A narrow belt conveyor for timber strips runs its belt round two drums, one driven and one idling. We need the hollow cylinder that lies under the belt; both drums use the same one.

- Belt: 120 mm wide, 2 mm thick, 600 N in each run, so 1,200 N on a drum. It has to find the middle by itself.
- Speed: 107 rpm must move the belt at about 28 m/min, measured at the middle of its thickness.
- Drive: the belt needs a pull of 140 N. Friction on bare metal is 0.2, and the tight run carries 600 N.
- Ends: round end pieces, 74.08 mm h6 outside and 14 mm long, are pressed in. Their inner faces sit 50 mm either side of the middle. A 54 mm boss may reach 5 mm further in.
- Room: 135 mm between the bed's webs; finger guards stand 43 mm from the axis.
- Surroundings: dry, with wood dust.
- Quantity: 200 a year.

The belt speed sets the diameter. At 82 mm, the middle of the belt runs on 84 mm, and π × 0.084 × 107 = 28 m/min.

The shell is turned from S235 tube. The middle 50 mm is cylindrical, and from there it tapers to 81 mm at the ends. This crown of 1 mm steers the belt to the middle.

A bare surface is enough: over half a turn it grips to 600 × (1 − 1/e^(0.2π)) = 280 N, twice the 140 N needed. So there is no rubber cover.

The length of 130 mm leaves 5 mm beside the belt and 2.5 mm to each web.

The bore is 70 mm. At each end a 74 mm H7 seat, 15 mm deep, takes the end piece, and the 2 mm step stops it 50 mm from the middle. The wall is 6 mm in the middle and still 3.5 mm at the ends. Chamfers of 0.5 mm ease the pressing. The shell is zinc plated with the seats masked, as plating would change their fit.

The model, in build123d:

```python
"""Drum shell."""

from functools import cache
from build123d import *

EDGE = 0.5
CORNER_R = 0.4
DRUM_D, DRUM_L = 82, 130
CROWN, CROWN_FLAT = 1, 50  # on the diameter; the cylindrical middle
SHELL_BORE, SHELL_SEAT, SHELL_STEP = 70, 74, 50


def turned(*points):
    """The half section of a turned piece about z, from (radius, z) points; a third number rounds that corner."""
    with BuildSketch(Plane.XZ) as section:
        with BuildLine():
            Polyline(*[corner[:2] for corner in points], close=True)
        make_face()
        for r, z, radius in [corner for corner in points if len(corner) == 3]:
            fillet(section.vertices().sort_by_distance((r, z, 0))[0], radius)
    return section.sketch


def other_end(points):
    return [(r, -z, *radius) for r, z, *radius in points]


def both_ends(*points):
    """A half section that is the same on both sides of z = 0."""
    return turned(*points, *reversed(other_end(points)))


def mouth(d, z):
    """The chamfered upper end of a bore."""
    return [(d / 2 + EDGE, z), (d / 2, z - EDGE)]


def rim(d, z, edge=EDGE):
    """The chamfered upper end of a round."""
    return [(d / 2 - edge, z), (d / 2, z - edge)]


SHELL_INSIDE = [*mouth(SHELL_SEAT, DRUM_L / 2), (SHELL_SEAT / 2, SHELL_STEP, CORNER_R), (SHELL_BORE / 2, SHELL_STEP)]
SHELL_OUTSIDE = [*rim(DRUM_D - CROWN, DRUM_L / 2), (DRUM_D / 2, CROWN_FLAT / 2)]


@cache
def make_drum_shell():
    with BuildPart() as shell:
        revolve(both_ends(*reversed(SHELL_INSIDE), *SHELL_OUTSIDE), Axis.Z)
    return shell.part


result = make_drum_shell()
```
